A bench machine stands on two legs, and each leg needs a foot bar that spreads it front to back.

- The leg is a welded sheet box, 95 mm wide and 445 mm deep. It stands centrally on the bar and is welded all round.
- Two M12 levelling feet screw in from below, on the bar's centreline, 360 mm in front of and behind the leg's middle. Their studs are 35 mm long.
- The machine with its work weighs up to 550 kg. On an uneven floor it may rest on two diagonal feet, 2.7 kN each.
- The floor may be wet with cutting oil.
- Twenty are needed each year.

The bar works as a short cantilever: each foot stands 360 - 222.5 = 137.5 mm beyond the leg. With 2.7 kN that is 371 N m. Flat bar of 100 x 15 mm in S235 has a modulus of 3,750 mm³, so it sees 99 MPa, well under its 235 MPa yield.

The 100 mm width leaves a 2.5 mm ledge on each side of the leg for the weld. The 15 mm thickness also gives the M12 threads 1.25 diameters of engagement, so no welded nuts are needed. The holes are tapped right through, and the studs can stand up beyond the bar because the leg ends well inside them.

At 780 mm long, the bar runs 30 mm past each foot's axis. It is sawn, tapped, welded to the leg and painted with it.

CAD program (OpenSCAD, mm):

```openscad
// Sole. It lies along z from its rear end, with its top toward +y; the leg's middle is at z = 390.

$fn = 96;

SOLE_W = 100;
SOLE_L = 780;
SOLE_T = 15;
SOLE_HOLE = 360;
SOLE_TAP = 12;
MOUTH = 0.3;
eps = 0.01;

// A through tapped hole with a chamfered mouth, drilled from the origin along z.
module tapped_hole(d, depth) {
    translate([0, 0, -eps])
        cylinder(d = d, h = depth + 2 * eps);
    translate([0, 0, -eps])
        cylinder(r1 = d / 2 + MOUTH + eps, r2 = d / 2, h = MOUTH + eps);
}

difference() {
    translate([-SOLE_W / 2, -SOLE_T / 2, 0])
        cube([SOLE_W, SOLE_T, SOLE_L]);
    for (y = [-SOLE_HOLE, SOLE_HOLE])
        translate([0, SOLE_T / 2, SOLE_L / 2 + y])
            rotate([90, 0, 0])
                tapped_hole(SOLE_TAP, SOLE_T);
}
```
